In a walking toy's gearbox this wheel passes motion between two acetal gears, each with 36 teeth of module 0.5 and 20° pressure angle. They stand 18 mm away on either side, and their teeth lie between z 0 and 3.5. It turns freely at 68 rpm, in grease, on a fixed steel pin 2 mm across, between bosses that end at z −0.4 and z 6.2. From z 6.5 upward another wheel sweeps to within 3.7 mm of the pin. If a child holds a leg, the full 0.17 N m may pass through. Volume is 100,000 a year.

Acetal running on acetal tends to squeak and wear, so this wheel is moulded in nylon. The spacing and equal speed leave no choice of teeth: 36 of module 0.5, 3.5 mm wide like its neighbours.

The worst tooth load is 170 N mm / 9 mm = 19 N. With a form factor of 0.38 that bends the tooth at 19 / (3.5 x 0.5 x 0.38) = 29 MPa, acceptable for a brief overload. The pin's bore feels both meshes, 38 N, so I carry it through hubs on both sides. They make it 6.2 mm long, and the pressure is 38 / (2 x 6.2) = 3 MPa. The hubs leave 0.4 mm of end play between the bosses.

One face is dished 1.7 mm deep. That leaves a 1.8 mm web, closer to the rim's thickness, so the teeth shrink evenly and stay round. The bore is 2.1 mm.

CAD program (CadQuery, mm):

```python
"""Idler gear. The pin's axis is z, and the teeth start at z = -9, which is z 0 in the brief; up is the same in both."""

import math
import cadquery as cq

DRAFT = 0.7
MODULE = 0.5
BACKLASH = 0.08
ROW_TEETH = 36
AXLE_BORE = 2.1
ROW_Z = -9
ROW_WIDTH = 3.5
ROW_DISH = 1.7
HUB_END = 9.3
CLUTCH_Z = -2.5


def polar(centre, radius, angle):
    return centre[0] + radius * math.cos(math.radians(angle)), centre[1] + radius * math.sin(math.radians(angle))


def peg(at, way, d, length, draft=DRAFT):
    """A boss, d across where it starts; it widens along its way by the draft."""
    grown = d / 2 + length * math.tan(math.radians(draft))
    return cq.Solid.makeCone(d / 2, grown, length, cq.Vector(*at), cq.Vector(*way))


def teeth(plane, count):
    """Involute teeth of 20 degrees, the first on +x."""
    pitch, pressure = MODULE * count / 2, math.radians(20)
    base, root, tip = pitch * math.cos(pressure), pitch - MODULE * 1.25, pitch + MODULE

    def involute(r):
        a = math.acos(min(base / r, 1))
        return math.tan(a) - a

    def half(r):
        return math.degrees((MODULE * math.pi / 2 - BACKLASH) / (2 * pitch) + involute(pitch) - involute(r))

    def at(r, side, tooth):
        return polar((0, 0), r, 360 * tooth / count + side * half(r))

    start = max(base, root)
    middle = start * 0.6 + tip * 0.4
    outline = plane.moveTo(*at(root, 1, -1))
    for k in range(count):
        outline = outline.lineTo(*at(root, -1, k))
        if start > root:
            outline = outline.lineTo(*at(start, -1, k))
        outline = (
            outline.threePointArc(at(middle, -1, k), at(tip, -1, k))
            .lineTo(*at(tip, 1, k))
            .threePointArc(at(middle, 1, k), at(start, 1, k))
        )
        if start > root:
            outline = outline.lineTo(*at(root, 1, k))
    return outline.close()


def row_wheel():
    """The toothed wheel without its hubs, dished on its lower face."""
    lower = cq.Workplane("XY", origin=(0, 0, ROW_Z))
    dish = lower.circle(MODULE * (ROW_TEETH / 2 - 1.25) - 1.6).extrude(ROW_DISH)
    return teeth(cq.Workplane("XY", origin=(0, 0, ROW_Z)), ROW_TEETH).extrude(ROW_WIDTH).cut(dish)


gear = (
    row_wheel()
    .union(peg((0, 0, -HUB_END + 0.1), (0, 0, 1), 5, 2.5))
    .union(peg((0, 0, CLUTCH_Z - 0.5), (0, 0, -1), 4.6, 3))
    .cut(cq.Workplane("XY").circle(AXLE_BORE / 2).extrude(15, both=True))
)

result = gear
```
